- Base of a robot's swinging mop drive; may yield 45° to furniture.
- Datum: swing axis and chassis deck; x toward the spindle, mm.
- Chassis: post 12 across to z 4.9, bored 5.8; retaining washer at z 0.9; slot 25.6 wide along the spindle's path.
- Spindle (24, 0), 14 across: bearing 26 × 5 from z 2.8. Below, 22 wide: brake, then felt to z −2.5. Brake lugs, 3 wide, reach radius 12.4.
- Pins, 3 across, from z 4.5: (2.6, 12.4), (−10.2, −0.3).
- Gear housing, z 7.8: radii 23.1 about the spindle, 17.4 and 14 about the pins, 13.8 about (−5.4, −13.5); screws (30.6, −24.6), (6, 31.9), (−26.5, −1.8).
- Drive sector beneath: to z 2; rim from radius 36.5, to z 4.8, 51° to 212°.
- Spring: radius 33, 67°, z 23.2; 8 N.
- Home magnet 3 × 2: radius 39, 272°.
- Wet grit. 300,000 yearly.

Bearing, gear pins and pivot must keep their centres under a wet, knocked pad. One moulding in glass-filled PA6 holds them all.

The floor starts at z 2.2, just over the drive sector, and is 2 mm thick. At the pivot a 12.25 socket fits over the chassis post, and a 5.4 spigot goes down its bore to take the retaining screw. Swing loads thus go into the wide post, not the screw: the socket has about 0.25 of play on the post, the spigot 0.4 in its bore. A 5.6 spigot would have only 0.2, and would touch first, with its screw.

Round the spindle a 25 mm collar dips through the chassis slot. It holds felt and brake under the bearing, so grit meets the felt first. Two slots keep the brake's lugs from turning.

Two lugs meet the ends of the sector's rim. One, at 51°, lets the sector push the drive home. The other stands at 257°, which allows the 45° of yielding.

The spring's post is 5.1 across where it leaves its web. With 8 N acting 15.4 mm above, it sees about 9 MPa. The web ties it to the gearcase wall. The magnet sits in a small boss on the second lug.

The part in build123d (millimetres):

```python
"""Mop turntable. Here z counts from the ground under the robot; the chassis deck, the brief's z 0, lies at 31.4."""

import math
from build123d import *

def slope(angle):
    return math.tan(math.radians(angle))


def polar(r, angle, at=(0, 0)):
    x, y = tuple(at)[:2]
    return (x + r * math.cos(math.radians(angle)), y + r * math.sin(math.radians(angle)))


def heading(a, b):
    (ax, ay), (bx, by) = tuple(a)[:2], tuple(b)[:2]
    return math.degrees(math.atan2(by - ay, bx - ax))


O = (0, 0)
WALL = 2.8
THIN = 1.8
DRAFT, DEEP_DRAFT, LEAD_IN = 1, 0.6, 0.3
TIGHT = 0.09
BOSS = 6.4
PILOT = 2.3
SMALL_BOSS = 5
SMALL_PILOT = 1.75
HOME_MAGNET = (3, 2)
ANCHOR_D = 5
FLOOR = 28.6
DECK = FLOOR + WALL
PINION_TEETH, FIRST_TEETH, SECOND_TEETH, OUTPUT_TEETH, CAM_TEETH = 12, 44, 48, 48, 50
FINE, MEDIUM, COARSE = 0.5, 0.6, 0.8
FIRST_CD, SECOND_CD, OUTPUT_CD, CAM_CD = (m * (PINION_TEETH + z) / 2 for m, z in ((FINE, FIRST_TEETH), (MEDIUM, SECOND_TEETH), (COARSE, OUTPUT_TEETH), (COARSE, CAM_TEETH)))
CASE_DEPTH = 11.6
FIRST_ROOM = 12.2
SECOND_ROOM = 15.6
CAM_ROOM = 21.3
MOTOR_ROOM = 12.5
PIN_SEAT = 2.97
PIN_FOOT = 0.9
MOP_PIN_L = 14
MOP_AT = (66, 93)
MOP_PIVOT = (-89, 86)
MOP_HOME = (-MOP_AT[0], MOP_AT[1])
MOP_O = (math.dist(MOP_PIVOT, MOP_HOME), 0)
MOP_B = polar(CAM_CD, 150, MOP_O)
MOP_A = polar(SECOND_CD, 225, MOP_B)
MOP_M = polar(FIRST_CD, 290, MOP_A)
MOP_SCREWS = [polar(CAM_ROOM + 4.2, -75, MOP_O), polar(SECOND_ROOM + 4.2, 80, MOP_B), polar(FIRST_ROOM + 4.2, 185, MOP_A)]
BASE_FOOT = DECK + 0.2
BASE_TOP = 39.2
COLLAR_D = 25
COLLAR_FOOT = 27.6
MOP_FACE = BASE_TOP + CASE_DEPTH
SPINDLE_D = 14
BRAKE_ROOM = 22
WIPER_Z = (28.9, 30.4)
SHOE_Z = (30.5, 32.5, 33.5)
SHOE_LUG = (12.4, 1.5)
MOP_BEARING = (17, 26, 5)
MOP_BEARINGS = (34.2, 75.6)
PIVOT_SEAT = 32.3
PIVOT_D = 12
PIVOT_TOP = 36.3
SECTOR = (51, 212)
SECTOR_RIM = 36.5
TABLE_FOOT = BASE_FOOT + 2
MOP_GIVE = 45
SWING_POSTS, SWING_SPRING_Z, MOP_MAGNET = [polar(33, a) for a in (67, 130)], 54.6, polar(39, 272)
CUT = Mode.SUBTRACT


def outline(*corners):
    """A closed outline through (x, y) or (x, y, corner radius)."""
    if sum(a[0] * b[1] - a[1] * b[0] for a, b in zip(corners, corners[1:] + corners[:1])) < 0:
        corners = corners[::-1]
    with BuildSketch() as s:
        Polygon(*[c[:2] for c in corners], align=None)
        for c in corners:
            if len(c) > 2 and c[2] > 0:
                fillet(s.vertices().sort_by_distance((c[0], c[1], 0))[0], c[2])
    return s.sketch


def rect(x0, x1, y0, y1, r=0, grow=0):
    (x0, x1), (y0, y1), r = sorted((x0, x1)), sorted((y0, y1)), r and r + grow
    return outline((x0 - grow, y0 - grow, r), (x1 + grow, y0 - grow, r), (x1 + grow, y1 + grow, r), (x0 - grow, y1 + grow, r))


def band(*circles, grow=0):
    """The outline of a band round circles (centre, radius), listed anticlockwise; it passes outside of a negative radius."""
    circles = [(Vector(c), r + grow) for c, r in circles]
    ways = []
    for (a, ra), (b, rb) in zip(circles, circles[1:] + circles[:1]):
        ways.append(heading(a, b) - math.degrees(math.acos((ra - rb) / (b - a).length)))
    with BuildSketch() as s:
        with BuildLine():
            for k, (c, r) in enumerate(circles):
                sweep = (ways[k] - ways[k - 1]) % 360 - (360 if r < 0 else 0)
                ThreePointArc(*[polar(r, ways[k - 1] + f * sweep, c) for f in (0, 0.5, 1)])
                after, r_after = circles[(k + 1) % len(circles)]
                Line(polar(r, ways[k], c), polar(r_after, ways[k], after))
        make_face()
    return s.sketch


def sector(r0, r1, a0, a1, at=(0, 0)):
    with BuildSketch() as s:
        with BuildLine():
            for r in (r0, r1):
                ThreePointArc(*[polar(r, a, at) for a in (a0, (a0 + a1) / 2, a1)])
            for a in (a0, a1):
                Line(polar(r0, a, at), polar(r1, a, at))
        make_face()
    return s.sketch


def drawn(sketch, z0, z1, draft=DRAFT, on=Plane.XY):
    """The sketch at height z0 of a plane, drawn to z1 and narrowing by the draft."""
    faces = [f if f.normal_at().Z > 0 else -f for f in sketch.faces()]
    solids = [Solid.extrude(f, (0, 0, abs(z1 - z0))) for f in faces]
    if draft:
        solids = [s.draft([f for f in s.faces() if abs(f.normal_at().Z) < 0.5], Plane.XY, draft) for s in solids]
    return [(s if z1 > z0 else s.mirror(Plane.XY)).moved(on.offset(z0).location) for s in solids]


def pad(sketch, z0, z1, draft=DRAFT, on=Plane.XY, mode=Mode.ADD):
    add([s for one in (sketch if isinstance(sketch, list) else [sketch]) for s in drawn(one, z0, z1, draft, on)], mode=mode)


def pocket(sketch, z0, z1, draft=DRAFT, on=Plane.XY):
    pad(sketch, z0, z1, draft, on, CUT)


def pins(places, d, z0, z1, draft=DRAFT, on=Plane.XY):
    """Round pins, d across at z0, narrowing toward z1."""
    high, way = abs(z1 - z0), on.z_dir * math.copysign(1, z1 - z0)
    seats = [Plane(on.from_local_coords((p[0], p[1], z0)), x_dir=on.x_dir, z_dir=way) for p in places]
    return [Solid.make_cone(d / 2, d / 2 - high * slope(draft), high, s) if draft else Solid.make_cylinder(d / 2, high, s) for s in seats]


def boss(places, d, z0, z1, draft=DRAFT, on=Plane.XY):
    add(pins(places, d, z0, z1, draft, on))


def hole(places, d, z0, z1, draft=0, on=Plane.XY):
    add(pins(places, d, z0, z1, draft, on), mode=CUT)


def seat(places, d, z0, z1, on=Plane.XY):
    """A straight bore from z0 to z1, with a lead-in at z0."""
    hole(places, d, z0, z1, 0, on)
    hole(places, d + 2 * LEAD_IN, z0, z0 + math.copysign(LEAD_IN, z1 - z0), 45, on)


def turned(*profile, at=(0, 0), sweep=(0, 360)):
    """A profile of (radius, height[, corner radius]) turned about an upright axis."""
    face = outline(*profile).face().moved(Plane.XZ.location).rotate(Axis.Z, sweep[0])
    return Solid.revolve(face, sweep[1] - sweep[0], Axis.Z).moved(Pos(*at))


def spin(*profile, at=(0, 0), sweep=(0, 360), mode=Mode.ADD):
    add(turned(*profile, at=at, sweep=sweep), mode=mode)


def post(places, z0, z1, d=BOSS, pilot=PILOT, depth=None):
    """Screw bosses from z0 to z1, with their pilot holes."""
    boss(places, d + 2 * abs(z1 - z0) * slope(DEEP_DRAFT), z0, z1, DEEP_DRAFT)
    hole(places, pilot, z1, z0 if depth is None else z1 + math.copysign(depth, z0 - z1))


def mop_outline(grow):
    return band((MOP_O, CAM_ROOM), (MOP_B, SECOND_ROOM), (MOP_A, FIRST_ROOM), (MOP_M, MOTOR_ROOM - 0.5), grow=grow)


def mop_base_features(foot):
    """Wall, posts, bearing seat, and the collar that holds felt and brake."""
    pad(mop_outline(THIN), foot, BASE_TOP, DEEP_DRAFT)
    pocket(mop_outline(-0.2), BASE_TOP, foot + 2, DEEP_DRAFT)
    boss([MOP_A, MOP_B], 6, foot + 1, BASE_TOP)
    seat([MOP_A, MOP_B], PIN_SEAT, BASE_TOP, MOP_FACE - PIN_FOOT - MOP_PIN_L)
    boss(MOP_SCREWS, SMALL_BOSS + 0.4, foot, BASE_TOP, DEEP_DRAFT)
    hole(MOP_SCREWS, SMALL_PILOT, BASE_TOP, BASE_FOOT + 1.5)
    boss([MOP_O], MOP_BEARING[1] + 3.6, foot + 1, BASE_TOP)
    boss([MOP_O], MOP_BEARING[1] + 3.6, foot + 1, BASE_FOOT, 0)
    boss([MOP_O], COLLAR_D, BASE_FOOT, COLLAR_FOOT)
    seat([MOP_O], MOP_BEARING[1] - TIGHT, BASE_TOP, MOP_BEARINGS[0])
    hole([MOP_O], BRAKE_ROOM + 0.1, MOP_BEARINGS[0], WIPER_Z[0], 0.5)
    reach, half = SHOE_LUG
    pocket(rect(MOP_O[0] - half, MOP_O[0] + half, -reach, reach, 0, 0.2), MOP_BEARINGS[0], SHOE_Z[1] - 0.1, 0)
    seat([MOP_O], SPINDLE_D + 0.6, COLLAR_FOOT, BASE_TOP)
    spin((9.2, COLLAR_FOOT), (10.2, COLLAR_FOOT), (10.1, COLLAR_FOOT + 0.3), (9.3, COLLAR_FOOT + 0.3), at=MOP_O, mode=CUT)


plate, post_at = TABLE_FOOT + 2, SWING_POSTS[0]
with BuildPart() as p:
    # The sector's rim ends against these two lugs
    pad([sector(20, SECTOR_RIM + 1.9, SECTOR[0] - 12, SECTOR[0]), sector(20, 41.5, SECTOR[1] + MOP_GIVE, heading(O, MOP_MAGNET) % 360 + 6)], TABLE_FOOT, plate, 0)
    pad(band((MOP_B, 8), (post_at, 2.8), (MOP_SCREWS[1], 2.8)), TABLE_FOOT, BASE_TOP, DEEP_DRAFT)
    boss([MOP_MAGNET], HOME_MAGNET[0] + 1.9, plate, plate + 1)
    hole([MOP_MAGNET], HOME_MAGNET[0] + 0.05, plate + 1, plate + 1 - HOME_MAGNET[1])
    post([post_at], plate, SWING_SPRING_Z + 0.8, ANCHOR_D - 0.2, SMALL_PILOT, 8)
    mop_base_features(TABLE_FOOT)
    boss([O], PIVOT_D + 4, TABLE_FOOT + 1, PIVOT_TOP + 2)
    boss([O], 5.6, PIVOT_TOP, BASE_TOP)
    hole([O], PIVOT_D + 0.25, TABLE_FOOT, PIVOT_TOP + 0.1, DRAFT)
    boss([O], 5.4, PIVOT_TOP + 0.1, PIVOT_SEAT, 0.5)  # looser in the post's bore than the socket is on the post
    hole([O], PILOT, PIVOT_SEAT, BASE_TOP)
    hole([MOP_A], PIN_SEAT, BASE_TOP, MOP_FACE - PIN_FOOT - MOP_PIN_L)

result = p.part
```
